Stub axle for one driven wheel of a combat robot; four a year. Positions run outwards from the outer face of the inner frame plate.

- Ball bearing 17 x 35 x 10 mm, from -10 to 0, inner ring 22.8 mm outside; free to float in its seat.
- Gear, 20 mm bore, from 4 to 24.
- Loose spacer to 62.3.
- Ball bearing 20 x 42 x 16 mm, to 78.3; this one locates the axle.
- Spacer to 82.3.
- Aluminium wheel hub, 20 mm bore, to 118.3, then a 2.5 mm washer and an M14 lock nut.

Gear and hub have keyways for 6 mm keys. The nut clamps everything from gear to hub with 21 kN, and the axle must provide the stop.

A landing puts 4.4 kN on the wheel at 122.3 mm. Torque is 16 N m in use and 75 N m at motor stall. Every gram counts.

Bending decides the material. The wheel load acts 52 mm outside the middle of the second bearing: 229 N m, or 290 MPa in a 20 mm shaft. The nut's clamp adds 21 kN / 314 mm² = 67 MPa. Tempered 42CrMo4 yields above 600, so it holds with a factor of about 1.7.

The axle is turned, and its seats are ground: 19.98 mm for the clamped stack, so the parts slide on, and 17.01 mm for a light press in the small bearing.

A 28 mm collar between 0 and 4 mm is the stop for the nut's 21 kN. Its inner side steps down to 22.5 mm, so it touches only the small bearing's inner ring.

The key seats are 3.5 mm deep, 18 mm long at the gear and 32 mm at the hub, where soft aluminium needs the length. A relief ends the M14 thread inside the washer, so that the nut can clamp fully.

An 8 mm hole, 76 mm deep from the inner end, saves 30 g. It stops 4 mm short of the greatest bending.

The model, in CadQuery:

```python
"""Half axle. z is measured from the middle of the robot."""

import cadquery as cq

PLATE = 12.7  # half inch aluminium
LEAD_IN = 0.5
INNER_Z = 119
GAP_Z = INNER_Z + PLATE
GEAR_W = 20
AXLE_D, COLLAR_D, COLLAR_W, STEP_D, STEP_W = 20, 28, 4, 22.5, 0.8  # the collar's step meets only the inboard bearing's inner ring
AXLE_SEAT_D, JOURNAL_D = AXLE_D - 0.02, 17.01  # ground: g6 under the clamped stack, m5 in the inboard bearing
GEAR_Z = GAP_Z + COLLAR_W
INNER_BEARING, OUTER_BEARING = (17, 22.8, 35, 10), (20, 27, 42, 16)  # 6003, 3004: bore, inner ring, outside, width
INNER_BEARING_Z, OUTER_BEARING_Z = GAP_Z - INNER_BEARING[3], 194
HUB_SPACER_L = 4
AXLE_KEY = (6, 3.5, 2.8)
GEAR_KEY_L = 18
HUB_KEY_L = 32
HUB_Z = OUTER_BEARING_Z + OUTER_BEARING[3] + HUB_SPACER_L
HUB_SEAT = 36  # the axle washer's face
AXLE_THREAD, AXLE_THREAD_Z, AXLE_END_Z = 14, HUB_Z + HUB_SEAT - 2, 272
AXLE_RELIEF_D, AXLE_RELIEF_W = 11, 4
AXLE_BORE_D, AXLE_BORE_L = 8, 76  # drilled for lightness from the inner end, short of the greatest bending
GEAR_KEY_Z, HUB_KEY_Z = GEAR_Z + GEAR_W / 2, HUB_Z + HUB_KEY_L / 2 + 0.5


def half_section(points):
    """The section of a round piece, from (radius, z) corners."""
    return cq.Workplane("XZ").polyline(points).close()


def key_seat(d, key, length, z):
    return cq.Workplane("YZ").workplane(offset=d / 2 - key[1]).center(0, z).slot2D(length, key[0], 90)


r, thread, journal, collar, relief = AXLE_SEAT_D / 2, AXLE_THREAD / 2, JOURNAL_D / 2, COLLAR_D / 2, AXLE_RELIEF_D / 2
axle = half_section([
    (0, INNER_BEARING_Z), (journal - LEAD_IN, INNER_BEARING_Z), (journal, INNER_BEARING_Z + LEAD_IN), (journal, GAP_Z), (STEP_D / 2, GAP_Z),
    (STEP_D / 2, GAP_Z + STEP_W), (collar, GAP_Z + STEP_W), (collar, GEAR_Z), (r, GEAR_Z), (r, AXLE_THREAD_Z - 1), (r - 1, AXLE_THREAD_Z),
    (relief, AXLE_THREAD_Z), (relief, AXLE_THREAD_Z + AXLE_RELIEF_W), (thread, AXLE_THREAD_Z + AXLE_RELIEF_W),
    (thread, AXLE_END_Z - 1.5), (thread - 1.5, AXLE_END_Z), (0, AXLE_END_Z)]).revolve(360, (0, 0, 0), (0, 1, 0))
axle = axle.cut(cq.Workplane("XY", origin=(0, 0, INNER_BEARING_Z)).circle(AXLE_BORE_D / 2).extrude(AXLE_BORE_L))
for length, z in ((GEAR_KEY_L, GEAR_KEY_Z), (HUB_KEY_L, HUB_KEY_Z)):
    axle = axle.cut(key_seat(AXLE_D, AXLE_KEY, length, z).extrude(AXLE_D))

result = axle
```
